- Purpose: holds the lowest hoop of a deep-sea lander's frame to a corner post.
- Datum: a point on the post's vertical axis. The post is 38.1 mm in diameter.
- Lower end: a point on the hoop's axis 366 mm along the frame's side (to the left, seen from outside the frame), 222 mm outward and 472 mm down from the datum.
- The hoop is a level 34.9 mm tube bent to a radius of 900 mm. At that point it runs 17.5° off the line of the side.
- Post and hoop are grade 2 titanium.
- Load: up to 500 N in any direction at the lower end, from a tethered instrument in a crane snatch.
- It stays in the sea for a year at up to 61 MPa and may have no closed air space.
- Quantity: 12 a year.

From axis to axis the brace is √(366² + 222² + 472²) = 637 mm long. It is a straight 34.9 mm tube with a 2.5 mm wall, in the frame's own titanium so that it can be TIG-welded.

The worst reading of the load is a cantilever from the post with no help from the hoop: 500 x 637 / 1,928 = 165 MPa at the post. The upper cross holes, described below, pierce the top and underside of the tube and leave a section modulus of 1,478 mm³, so the stress is highest there: 500 x 547 / 1,478 = 185 MPa, against a yield of 275 MPa. The tube passes even so.

Both ends are coped with hole saws, 38.5 mm for the post and 35.5 mm for the hoop, each set at the angle at which the tubes meet. Straight cuts would leave gaps too wide to weld. Cross holes of 6 mm, 90 mm from each end point, let the tube flood; the bubble left above the upper hole is squeezed to almost nothing at depth.

The model, in build123d:

```python
"""Right brace. The origin is the datum on the post's axis; x runs down the brace to the hoop, and y points to the brace's upper side."""

import math
from build123d import *

CUT = Mode.SUBTRACT


def sin(angle):
    return math.sin(math.radians(angle))


def cos(angle):
    return math.cos(math.radians(angle))


POST_D, HOOP_D, RAIL_D = 38.1, 34.925, 31.75
WALL, POST_WALL = 2.5, 4  # of the frame's tubes, and of the posts
LUG_WALL = 6.35  # of the lug rails, lug uprights and bay rails, which carry the crane's lift to the posts
POST_SAW, HOOP_SAW, RAIL_SAW = 38.5, 35.5, 32  # hole saws that cope onto each tube
VENT_D = 6  # every tube floods
PLATE = 6.35
BALLAST_T = 31.75
HOOP_R = 900
HALF = HOOP_R * cos(45)  # the posts stand on the hoops
LOW_Z = 290
BAY_Z = 1490
TOP_Z = 2050
POST_TOP = 2070
POST_Z = BALLAST_T + PLATE
GRID_X = 230
GRID_Y = 135
EAR, POST_EAR = 5, 9  # a coped end stops so far short of the axis that it meets
BRACE_TOP, BRACE_FOOT = 762, 17.5  # height at the post; degrees from the middle of a side
UPRIGHT_TOP = 492
Y = (0, 1, 0)
Z = (0, 0, 1)


def vents(*places, along=Z):
    return [((x, 0, 0), along, VENT_D) for x in places]


def cross_tube(span):
    """A tube between two rails that far apart: diameter, ends, and the saw cuts and holes (point, direction, diameter)."""
    return RAIL_D, EAR - span / 2, span / 2 - EAR, [((s * span / 2, 0, 0), Y, RAIL_SAW) for s in (-1, 1)] + vents(60 - span / 2, span / 2 - 60)


def rail(hoop):
    cuts = [((s * HALF, 0, 0), Z, POST_SAW) for s in (-1, 1)] + vents(60 - HALF, HALF - 60)
    cuts += [((s * (HALF - 14), 14, 0), Z, 10) for s in (-1, 1)]  # clears the next rail
    if hoop:
        lean = 43.5  # the hoop's direction beside the post
        cuts += [((s * HOOP_R * sin(lean), HALF - HOOP_R * cos(lean), 0), (cos(lean), s * sin(lean), 0), HOOP_SAW) for s in (-1, 1)]
    return RAIL_D, POST_EAR - HALF, HALF - POST_EAR, cuts


def brace_plane(hand):
    """From the front right (1) or front left (-1) post down to the lower hoop, and the brace's length."""
    top, foot = Vector(hand * HALF, -HALF, BRACE_TOP), Vector(hand * HOOP_R * sin(BRACE_FOOT), -HOOP_R * cos(BRACE_FOOT), LOW_Z)
    return Plane(top, x_dir=foot - top, z_dir=(foot - top).cross(Vector(Z))), (foot - top).length


def brace(hand):
    plane, length = brace_plane(hand)
    local = lambda v: tuple(Vector(v).dot(a) for a in (plane.x_dir, plane.y_dir, plane.z_dir))
    hoop = (cos(BRACE_FOOT + 1), hand * sin(BRACE_FOOT + 1), 0)
    return HOOP_D, 0, length, [((0, 0, 0), local(Z), POST_SAW), ((length, 0, 0), local(hoop), HOOP_SAW)] + vents(90, length - 90, along=Y)


TUBES = {
    "post": (POST_D, 0, POST_TOP - POST_Z, vents(20)),
    "top_rail": rail(hoop=False),
    "lug_rail": rail(hoop=False),
    "bay_rail": rail(hoop=True),
    "long_tube": cross_tube(2 * HALF),
    "middle_tube": cross_tube(2 * GRID_X),
    "side_tube": cross_tube(HALF - GRID_X),
    "bay_tube": cross_tube(HALF - GRID_Y),
    "bay_upright": cross_tube(TOP_Z - BAY_Z),
    "lug_upright": cross_tube(TOP_Z - BAY_Z),
    "right_brace": brace(1),
    "left_brace": brace(-1),
    "net_upright": (POST_D, 8, UPRIGHT_TOP - LOW_Z, [((0, 0, 0), Y, HOOP_SAW)] + vents(40, UPRIGHT_TOP - LOW_Z - 20)),
}
SAW_REACH = 140


def tube_wall(name):
    return {"post": POST_WALL, "lug_rail": LUG_WALL, "lug_upright": LUG_WALL, "bay_rail": LUG_WALL}.get(name, WALL)


name = "right_brace"

diameter, start, end, cuts = TUBES[name]
with BuildPart() as tube:
    with BuildSketch(Plane.YZ.offset(start)):
        Circle(diameter / 2)
        Circle(diameter / 2 - tube_wall(name), mode=CUT)
    extrude(amount=end - start)
    for at, along, size in cuts:
        with Locations(Plane(at, z_dir=along)):
            Cylinder(size / 2, SAW_REACH, mode=CUT)

result = tube.part
```
